This is the underside of a walking toy robot's right foot. It must hold the whole toy, 0.6 N, upright while the left foot is in the air.

Datum: the leg's centreline, at mid-width of the shoe's open underside; x fore and aft, y inward to the left foot.

- The shoe is 35 × 12.2 mm, its middle 0.6 mm ahead of the datum, with tabs at x ±7.6 on both long edges.
- The leg, 0.5 mm thick, ends in two 2.4 mm tangs at x ±3, y 6.4.
- The toy's middle plane is at y 12.65. Its balance point lies up to 2.5 mm to the right of that plane.
- The left foot's main edge is at y 18.8. Its own supports cross the middle plane at x ±11.9, 3.2 mm wide.
- With both feet down, the feet are 5.3 mm apart lengthwise; in passing, one rises 2.6 mm.
- Smooth tables, indoors.
- 30,000 a year.

The shoe ends well short of the middle plane, so the sole needs something that reaches across it. I blank it from 0.4 mm S355 steel with two bars, 3.2 mm wide, at x ±11.9. They reach 4.8 mm past the middle plane and stop about 1.35 mm from the left foot's main edge.

The left foot's supports are at the same x. With both feet down, 5.3 − 3.2 = 2.1 mm remains between them, and in passing one set goes over the other.

Each bar is joggled down 0.7 mm. Two dimples of the same height under heel and toe complete the support, so the foot stands on known places and not on its whole face.

A 10 mm long ledge on the inner edge surrounds the slots for the leg's tangs. Notches in the rim take the shoe's tabs.

The bars are the weak point. A tip bends at 355 × (3.2 × 0.4²/6)/10.95 = 2.8 N, so they are set by hand after assembly.

The model, in CadQuery:

```python
"""Right sole. Its upper face is z = 0 and its toe points to -x. The left foot lies toward -y: the brief's y is reversed here."""

import math
import cadquery as cq

TIN = 0.2
SLOT_L = 2.1
LEG_T = 0.5
SOLE_T = 0.4
TANG_SLOT_L, TANG_PLAY = 2.6, 0.25
LEG_Y = 6.0
LEG_TANG_X = 3.0
SHOE_L = 35.0
SHOE_W = 12.2
HEEL_R = 4.2
SHOE_X = -0.6
SHOE_Y = LEG_Y + LEG_T + SHOE_W / 2 + 0.05
SHOE_TABS = (-7.6, 7.6)
SOLE_RIM, LEDGE_Y, LEDGE_L = 0.4, 5.2, 10.0  # the ledge takes the leg's tangs
BAR_X, BAR_W, BAR_TIP_R, BAR_REACH = 11.9, 3.2, 0.8, 4.8  # reach: past the robot's middle
BAR_ROOT, BAR_JOGGLE = 0.2, 30.0  # a bar is joggled down to the floor at its root
STUD_D, STUD_H, STUDS_X = 0.8, 0.7, (-12.8, 12.8)  # dimples just inside the bars' outer edges, on which heel and toe land square


def on_bend(centre, r, angle):
    """A point (y, z) on a bend, at an angle from its level end; r is negative below the centre."""
    return (centre[0] - r * math.sin(angle), centre[1] + r * math.cos(angle))


rim, ledge, notch = SHOE_W / 2 + SOLE_RIM, SHOE_Y - LEDGE_Y, 2 * (SOLE_RIM + TIN + 0.1)
radius, joggle = 1.5 * SOLE_T, math.radians(BAR_JOGGLE)
ramp = (STUD_H - (2 * radius + SOLE_T) * (1 - math.cos(joggle))) / math.sin(joggle)

# the sole's plate
footprint = (
    cq.Workplane("XY", origin=(SHOE_X, 0, 0))
    .rect(SHOE_L + 2 * SOLE_RIM, 2 * rim)
    .extrude(-SOLE_T)
    .edges("|Z and <X")
    .fillet(SHOE_W / 2 - 0.3 + SOLE_RIM)
    .edges("|Z and >X")
    .fillet(HEEL_R + SOLE_RIM)
)
bar_side = cq.Workplane("XY").center(0, -rim / 2).rect(2 * BAR_X + BAR_W, rim).extrude(-SOLE_T)
leg_ledge = (
    cq.Workplane("XY")
    .center(0, -ledge / 2)
    .rect(LEDGE_L, ledge)
    .extrude(-SOLE_T)
    .edges("|Z and <Y")
    .fillet(0.6)
)
outer_notch = (
    cq.Workplane("XY")
    .center(0, rim)
    .rect(SHOE_TABS[1] - SHOE_TABS[0] + SLOT_L, notch)
    .extrude(-SOLE_T)
)
tab_notches = (
    cq.Workplane("XY")
    .pushPoints([(x, -rim) for x in SHOE_TABS])
    .rect(SLOT_L, notch)
    .extrude(-SOLE_T)
)
tang_slots = (
    cq.Workplane("XY")
    .pushPoints([(x, -(SHOE_Y - LEG_Y - LEG_T / 2)) for x in (-LEG_TANG_X, LEG_TANG_X)])
    .rect(TANG_SLOT_L, LEG_T + TANG_PLAY)
    .extrude(-SOLE_T)
)
part = (
    footprint.union(bar_side)
    .union(leg_ledge)
    .cut(outer_notch)
    .cut(tab_notches)
    .cut(tang_slots)
)

# the joggled bars, drawn from the side
outer, tip = radius + SOLE_T, -(SHOE_Y + BAR_REACH)
upper = (-rim - BAR_ROOT, -outer)
lower = (
    upper[0] - (radius + outer) * math.sin(joggle) - ramp * math.cos(joggle),
    radius - STUD_H,
)
bar = (
    cq.Workplane("YZ")
    .moveTo(-rim, 0)
    .lineTo(*on_bend(upper, outer, 0))
    .threePointArc(on_bend(upper, outer, joggle / 2), on_bend(upper, outer, joggle))
    .lineTo(*on_bend(lower, -radius, joggle))
    .threePointArc(on_bend(lower, -radius, joggle / 2), on_bend(lower, -radius, 0))
    .lineTo(tip, -STUD_H)
    .lineTo(tip, -STUD_H - SOLE_T)
    .lineTo(*on_bend(lower, -outer, 0))
    .threePointArc(on_bend(lower, -outer, joggle / 2), on_bend(lower, -outer, joggle))
    .lineTo(*on_bend(upper, radius, joggle))
    .threePointArc(on_bend(upper, radius, joggle / 2), on_bend(upper, radius, 0))
    .lineTo(-rim, -SOLE_T)
    .close()
    .extrude(BAR_W / 2, both=True)
    .faces("<Y")
    .edges("|Z")
    .fillet(BAR_TIP_R)
)
for x in (-BAR_X, BAR_X):
    part = part.union(bar.translate((x, 0, 0)))

# the studs: flat tops with walls at 45 degrees, hollow from above
stud = cq.Workplane(
    obj=cq.Solid.makeCone(
        STUD_D / 2 + STUD_H, STUD_D / 2, STUD_H, cq.Vector(0, 0, 0), cq.Vector(0, 0, -1)
    )
)
for x in STUDS_X:
    part = part.union(stud.translate((x, 0, -SOLE_T))).cut(stud.translate((x, 0, 0)))

result = part
```
